This plate holds a belt motor at the end of a 20 mm slotted rail. From the rail's middle and centreline, the NEMA 17 motor's axis is 165.5 mm along and 12 mm up (22 mm pilot, M3 holes on a 31 mm square), M5 rail screws are at 118 and 138 mm on the centreline, and a microswitch with two holes 9.5 mm apart, one above the other, is centred 115.5 mm along and 21 mm up. The carriage's plate, 11.5 to 13.8 mm up, must be stopped at 105.5 mm, before it crushes the switch's lever. The rail ends at 145 mm, and a 5 mm harness is tied near 135 mm, above the rail. The belt pulls up to 74 N toward the rail's middle, in the rail's mid-plane, 10 mm from the plate's face. Each mount has two, on opposite hands: 1,000 a year.

Everything here bolts to one plane, so a flat plate will do. Laser-cut from 2.28 mm 6061-T6 with no bends, it serves either hand when turned over.

- **Strength:** the belt pulls 11.1 mm from the sheet's middle. Just past the rail's end, the two nearer motor holes leave 35.2 mm of the plate's 42 mm height, so the bending stress is 74 x 11.1 / (35.2 x 2.28² / 6) = 27 MPa.
- **Stop:** a nose reaches 3 mm past the rest of the edge, up to 15 mm above the centreline. The carriage's plate lands on it instead of on the switch.
- **Holes:** 23 mm for the motor's pilot and 3.4 mm for its screws. The rail holes are a close 5.1 mm, as they set the plate's angle. The switch holes are tapped M2, which saves two loose nuts.
- **Harness:** two upright slots, 9.5 x 3.8 mm and 8 mm apart, leave a 4.2 mm bar for a cable tie.
- **Ear:** above the motor, an ear with a slanted 12 x 3 mm slot rises to 43.7 mm. None of the needs above calls for it, and nothing in the mount is fastened there. No load is worked out for it, so nothing may hang from it.

It is deburred and anodised black.

CAD program (CadQuery, mm):

```python
"""Motor plate. x (u in the names) runs along the rail from its middle toward the motor, y (w) up from its centreline; z = 0 is the sheet's middle. Turned over, it serves the other hand."""

import math
import cadquery as cq

RAIL = 20
FACE = RAIL / 2
SHEET = 2.28  # 0.090 inch
M3_CLEAR = 3.4
M5_CLOSE = 5.1
TIE_HOLE = 3.8
TIE_PITCH = 8
RAIL_SCREWS_U = (118, 138)
MOTOR_U, MOTOR_W = 165.5, 12
MOTOR_PLATE_START, MOTOR_PLATE_END, MOTOR_PLATE_TOP = 108.5, 186.5, 32
STOP_U, STOP_TOP = 105.5, 15  # a nose behind the rail stops the carriage 1.0 before the switch's lever bottoms
EAR_FOOT_U, EAR_PEAK_U, EAR_PEAK_W, EAR_SLANT = 161, 167.5, 46.5, 40
EAR_SLOT_AT, EAR_SLOT_LENGTH, EAR_SLOT = (172, 37), 12, 3
PILOT_HOLE = 23
TIE_U, TIE_W, TIE_SLOT_LENGTH = 135.5, 22.5, 9.5
MOTOR_HOLES = 31
SWITCH_U, SWITCH_W, SWITCH_HOLES = 115.5, 21, 9.5


shoulder = (MOTOR_PLATE_END, EAR_PEAK_W - (MOTOR_PLATE_END - EAR_PEAK_U) * math.tan(math.radians(EAR_SLANT)))
outline = [(STOP_U, -FACE), (MOTOR_PLATE_END, -FACE), shoulder, (EAR_PEAK_U, EAR_PEAK_W), (EAR_FOOT_U, MOTOR_PLATE_TOP), (MOTOR_PLATE_START, MOTOR_PLATE_TOP),
           (MOTOR_PLATE_START, STOP_TOP), (STOP_U, STOP_TOP)]
plate = cq.Workplane("XY").polyline(outline).close().extrude(SHEET / 2, both=True)
for corner, radius in zip(outline, (2, 5, 9, 4.5, 9, 2, 1.5, 1)):
    plate = plate.edges(cq.selectors.NearestToPointSelector((*corner, 0))).fillet(radius)

plate = (
    plate.faces(">Z").workplane(origin=(MOTOR_U, MOTOR_W, 0))
    .hole(PILOT_HOLE)
    .rarray(MOTOR_HOLES, MOTOR_HOLES, 2, 2).hole(M3_CLEAR)  # NEMA 17
    .faces(">Z").workplane(origin=(0, 0, 0))
    .pushPoints([(u, 0) for u in RAIL_SCREWS_U]).hole(M5_CLOSE)
    .faces(">Z").workplane(origin=(SWITCH_U, SWITCH_W, 0))
    .rarray(1, SWITCH_HOLES, 1, 2).hole(2)  # M2
    .faces(">Z").workplane(origin=(TIE_U, TIE_W, 0))
    .rarray(TIE_PITCH, 1, 2, 1).slot2D(TIE_SLOT_LENGTH, TIE_HOLE, 90).cutThruAll()
    .faces(">Z").workplane(origin=(*EAR_SLOT_AT, 0))
    .slot2D(EAR_SLOT_LENGTH, EAR_SLOT, -EAR_SLANT).cutThruAll()
)

result = plate
```
